We need a wiper for one mouth of a telescopic camera column. A hard-anodised tube, 88.9 × 101.6 mm outside with 5 mm corners, slides up and down through the mouth at up to 0.3 m/s, and dust must not reach the guide pads below.

The wiper lives in a groove in the plastic mouth frame. The groove is 3 mm high, and its outer wall stands 3 mm off the tube all round, so it measures 94.9 × 107.6 mm with 8 mm corners. The wiper has to go in from the tube's side, through an opening narrower than the groove. It should drag as little as possible, as the lift must run smoothly. Ten a year.

Felt suits this. It holds dust without scratching the anodising, and it folds, so a closed ring can be tucked into a groove that is wider than its entrance. A rubber ring would grip the tube harder.

The ring is cut flat from 3 mm sheet, the height of the groove. Its outline follows the groove wall at 94.9 × 107.6 mm with 8 mm corners, so the wall backs it up everywhere. The opening is 86.9 × 99.6 mm, which squeezes the felt by 1 mm a side on a tube of exact size. Having no joint, the ring has no slit for dust.

A squeeze of only 0.1 mm would be too small to touch all round. An extruded tube of this size can be 0.5 mm or more undersize, and as the guide pads hold it to one side, the ring could then stand 0.4 mm or more clear of it on the other and let dust through. With 1 mm, about 0.5 mm of squeeze is left on that side of a tube 0.5 mm undersize. The ring is 4 mm wide and is pressed into 3 mm, so the felt is a soft one, which keeps the drag low.

CAD program (OpenSCAD, mm):

```openscad
// Wiper 3.

$fn = 96;

TUBE_W = [203.2, 152.4, 120.65, 88.9, 63.5];
TUBE_D = [228.6, 177.8, 139.7, 101.6, 63.5];  // depths
CORNER = 5;
WIPER = 3;
WIPER_GRIP = 1;  // a side, so that the felt also touches an undersize tube

k = 3;
eps = 0.01;

// Outline of an opening round tube k.
module window(k, play) {
    offset(r = CORNER + play)
        square([TUBE_W[k] - 2 * CORNER, TUBE_D[k] - 2 * CORNER], center = true);
}

module felt() {
    difference() {
        linear_extrude(WIPER)
            window(k, WIPER);
        translate([0, 0, -eps])
            linear_extrude(WIPER + 2 * eps)
                window(k, -WIPER_GRIP);
    }
}

felt();
```
